- Job: hold the two bearings of a turning feed nut on a bulkhead, in a machine that presses spread out of a pack.
- Datum: the bulkhead's rear face and the feed axis. Distances run rearward.
- Bulkhead: 12 mm thick, with a 70 mm bore on the axis. Eight M4 threads lie on an 80 mm circle, 6° either side of each diagonal.
- Bearings: two angular contact, 30 x 62 x 16 mm, side by side from 3 to 35 mm.
- Turning parts: a 52 mm flange on the axis from 7 mm ahead of the datum up to it; a pulley hub, 40 mm across, from 35 mm; the pulley's teeth from 40.5 mm.
- Sliding collars on both sides come within 44.5 mm of the axis.
- Load: 11.5 kN rearward at a stall, and as much forward at the home stop.
- Number: 300 a year.

The outer rings must be held both ways, and the bearings have to go in from one end. The bore therefore opens forward. A 4 mm lip at the rear, open to 55 mm, takes the feed thrust: 11,500 / (π x 62 x 4) = 15 MPa in shear. A groove of 65 x 2.15 mm ahead of the bearings takes a circlip for the return load.

It is turned from aluminium 6061-T6. Bore and spigot share one axis, so they can be cut in one setting. The spigot, 69.96 mm across and 6 mm long, centres the housing in the bulkhead.

The thrust pulls the housing off the bulkhead, so the screws work in tension. Eight M4 share 11.5 kN at 1.44 kN each, or 164 MPa. The 6 mm flange is 88 mm across, which leaves 0.5 mm to the collars. The body is 70 mm across, with a 4 mm wall round the bearings, and ends at 39 mm, 1.5 mm short of the pulley's teeth.

The model, in FreeCAD:

```python
"""Bearing housing."""

import math
import FreeCAD as App
import Part
from FreeCAD import Vector

CLEAR = {3: 3.4, 4: 4.5, 5: 5.5, 6: 6.6}  # holes for screws
STROKE = 160
CAP_Y = -148
END_GAP = 1
PISTON_T = 12
PUSHER_T = 12
WASHER_T = 3
PISTON_Y = CAP_Y + END_GAP + STROKE
PUSHER_Y = PISTON_Y + PISTON_T
SCREW_Y = PUSHER_Y + PUSHER_T
ROD_Y = SCREW_Y + WASHER_T
BULKHEAD_Y = ROD_Y + 1
BULKHEAD_T = 12
BULKHEAD_REAR = BULKHEAD_Y + BULKHEAD_T
BEARING_Y = BULKHEAD_REAR + 3
BEARING_D = 62
BEARING_W = 16
HOUSING_D, HOUSING_FLANGE_D, HOUSING_FLANGE_T, HOUSING_PCD = 70, 88, 6, 80
HOUSING_SPREAD = 6  # its screws stand in pairs, so many degrees either side of each diagonal


def circle_of(d, count, start=0):
    return [(d / 2 * math.cos(a), d / 2 * math.sin(a)) for a in (math.radians(start + 360 * k / count) for k in range(count))]


def section(*corners):
    """Half the section of a turned piece, in the XZ plane, from corners (diameter, z); a third number chamfers the corner."""
    points, out = [Vector(c[0] / 2, 0, c[1]) for c in corners], []
    for k, (corner, p) in enumerate(zip(corners, points)):
        if len(corner) > 2:
            for q in (points[k - 1], points[(k + 1) % len(points)]):
                out.append(p + (q - p).normalize() * corner[2])
        else:
            out.append(p)
    return out


def turned(half):
    face = Part.Face(Part.makePolygon(half + half[:1]))
    return face.revolve(Vector(0, 0, 0), Vector(0, 0, 1), 360)


HOUSING_SCREWS = [place for side in (-1, 1) for place in circle_of(HOUSING_PCD, 4, 45 + side * HOUSING_SPREAD)]
SEAT_Z = BEARING_Y - BULKHEAD_REAR
SEAT_END = SEAT_Z + 2 * BEARING_W
HOUSING_SPIGOT, CIRCLIP_GROOVE = 6, (65, 2.15)  # DIN 472 62 x 2
HOUSING = section((BEARING_D, -HOUSING_SPIGOT, 0.8), (HOUSING_D - 0.04, -HOUSING_SPIGOT, 0.8), (HOUSING_D - 0.04, 0), (HOUSING_FLANGE_D, 0, 0.3), (HOUSING_FLANGE_D, HOUSING_FLANGE_T, 0.3), (HOUSING_D, HOUSING_FLANGE_T), (HOUSING_D, SEAT_END + 4, 0.5),
                  (55, SEAT_END + 4, 0.5), (55, SEAT_END), (BEARING_D, SEAT_END), (BEARING_D, SEAT_Z), (CIRCLIP_GROOVE[0], SEAT_Z),
                  *[(d, SEAT_Z - CIRCLIP_GROOVE[1]) for d in (CIRCLIP_GROOVE[0], BEARING_D)])  # H7 seat

housing = turned(HOUSING)
holes = [Part.makeCylinder(CLEAR[4] / 2, HOUSING_FLANGE_T + 2, Vector(x, y, -1)) for x, y in HOUSING_SCREWS]

result = housing.cut(holes)
Part.show(result)
```
